This cover houses a rover's sockets and lamps on its lid; two a year, in dust and sun.

Datum: the lid's top at the rover's centre; x left, y rearward. Free room: x −115 to 0, y −145 to 158.

Three modules, 36 × 62 mm and 49 high, stand at x = −64, y = 106, 38 and −30. Each has two port flanges, 24 × 22, at ±14 mm along y, rising to z = 54; they should end just proud of the cover.

Also house a power outlet (22 mm neck, 32 deep), its 16 mm pilot lamp, a 16 mm drive lamp visible from the left, and three spare 16 mm ports. Their wires come through a lid window, x −78 to −32, y −126 to −68.

The lid has 4.5 mm holes at x = −84 and −15, y = −132 and 144. M4 screws enter from above. Hands pull plugs here.

For two a year a mould makes no sense, and folded sheet would need many cut-outs and joined corners. Nylon sintered from powder gives the whole shell in one piece.

It is 288 mm long, 99 wide and 53 high, open below, with 3 mm walls. That leaves 50 mm inside, 1 mm above the modules, and their ports stand 1 mm proud. Six 25 × 23 windows leave 0.5 mm around each flange. Left open, these gaps would let dust fall through the lid's wire window into the rover. So a frame of soft self-adhesive foam, 5 mm wide and 2 mm thick, goes along the edge of each module's top before the cover is fitted; the roof squeezes it to 1 mm.

The left side slopes, so the drive lamp on it faces someone standing there; the three spare ports share that slope. The outlet and pilot lamp sit in the flat roof above the wire window, in holes of 22.4 and 16.4 mm.

Solid corner pillars take the screws. Their seats lie only 12 mm above the lid, so pulling a plug doesn't bend long posts. A slot 8.5 mm wide, open upward, admits the screw's head and the driver.

The module at y = 106 ends at y = 137. A rear right pillar that reached 7 mm forward of its screw would have no gap to it, and sintered nylon can be 0.3 mm out. So both rear pillars reach only 6 mm forward, to y = 138. This leaves a gap of 1 mm to the module, and 1.75 mm of wall before the slot.

The part in CadQuery (millimetres):

```python
"""Console."""

import math
import cadquery as cq

Y = cq.Vector(0, 1, 0)
CLEAR = {2: 2.4, 2.5: 2.9, 3: 3.4, 4: 4.5, 5: 5.5, 6: 6.6}

CONSOLE_X, CONSOLE_Y, CONSOLE_H, CONSOLE_WALL = -64, (-138, 150), 53, 3
CONSOLE_SECTION = [(-105, 0), (-6, 0), (-6, 10), (-42, CONSOLE_H), (-86, CONSOLE_H)]
CONSOLE_SCREWS, CONSOLE_SEAT, CONSOLE_SEAM = [(x, y) for x in (-84, -15) for y in (CONSOLE_Y[0] + 6, CONSOLE_Y[1] - 6)], 12, (38, 0.8)
CONSOLE_SLOPE = cq.Vector(CONSOLE_SECTION[3][0] - CONSOLE_SECTION[2][0], 0, CONSOLE_H - CONSOLE_SECTION[2][1]).normalized()
DRIVE_LAMP_AT, SPARE_PORTS, LAMP_HOLE = (-108, 30), [(y, 40) for y in (22, -6, -34)], 16.4  # along the console, up its slope
MODULES = {"Positioning receiver": 106, "Radio modem": 38, "Network switch": -30}
PORTS_Y = (-14, 14)
OUTLET_AT = (-62, -114)
PILOT_AT = (-68, -80)


def outline(points, y):
    """A polygon across the console at y; a negative extrusion runs along +y."""
    return cq.Workplane("XZ", origin=(0, y, 0)).polyline(points).close()


def console_section(inset, y):
    """The console's section, that far under its skin and open below."""
    (x0, _), (x1, _), *top = CONSOLE_SECTION
    return outline([(2 * x0 - top[-1][0], -CONSOLE_H), (x1, -CONSOLE_H), *top], y).offset2D(-inset)


(y0, y1), wall, (seam, seam_w) = CONSOLE_Y, CONSOLE_WALL, CONSOLE_SEAM

envelope = outline(CONSOLE_SECTION, y0).extrude(y0 - y1)
cavity = console_section(wall, y0 + wall).extrude(-(y1 - y0 - 2 * wall))
bosses = (
    cq.Workplane("XY")
    .pushPoints([(x, y + 0.5) for x, y in CONSOLE_SCREWS])
    .rect(14, 13)  # the rear right one stays 1 mm clear of a module
    .extrude(CONSOLE_H)
)
console = envelope.cut(cavity).union(bosses).intersect(envelope)

# screw seats and holes
seats = (
    cq.Workplane("XY", origin=(0, 0, CONSOLE_SEAT))
    .pushPoints([(x, y + math.copysign(5, y)) for x, y in CONSOLE_SCREWS])
    .slot2D(18.5, 8.5, 90)
    .extrude(CONSOLE_H)
)
screw_holes = cq.Workplane("XY").pushPoints(CONSOLE_SCREWS).circle(CLEAR[4] / 2).extrude(CONSOLE_SEAT)
console = console.cut(seats).cut(screw_holes)

# seam groove around the skin
groove = (
    outline(CONSOLE_SECTION, seam)
    .extrude(seam_w / 2, both=True)
    .cut(console_section(seam_w, seam).extrude(seam_w, both=True))
)
console = console.cut(groove)

# outlet and pilot lamp in the top
top = cq.Workplane("XY", origin=(0, 0, CONSOLE_H))
console = console.cut(top.pushPoints([OUTLET_AT]).circle(22.4 / 2).extrude(-wall))
console = console.cut(top.pushPoints([PILOT_AT]).circle(LAMP_HOLE / 2).extrude(-wall))

# drive lamp and spare ports in the sloping face: x along the console, y up the slope
x, z = CONSOLE_SECTION[2]
slope = cq.Plane(origin=(x, 0, z), xDir=Y, normal=Y.cross(CONSOLE_SLOPE))
ports = (
    cq.Workplane(slope)
    .pushPoints([DRIVE_LAMP_AT, *SPARE_PORTS])
    .circle(LAMP_HOLE / 2)
    .extrude(wall + 0.5, both=True)
)
console = console.cut(ports)

# foam frames on the modules' tops seal these windows
windows = (
    cq.Sketch()
    .push([(CONSOLE_X, y + port) for y in MODULES.values() for port in PORTS_Y])
    .rect(25, 23)
    .reset()
    .vertices()
    .fillet(2.5)
    .reset()
)
console = console.cut(
    cq.Workplane("XY", origin=(0, 0, CONSOLE_H)).placeSketch(windows).extrude(-wall)
)

result = console
```
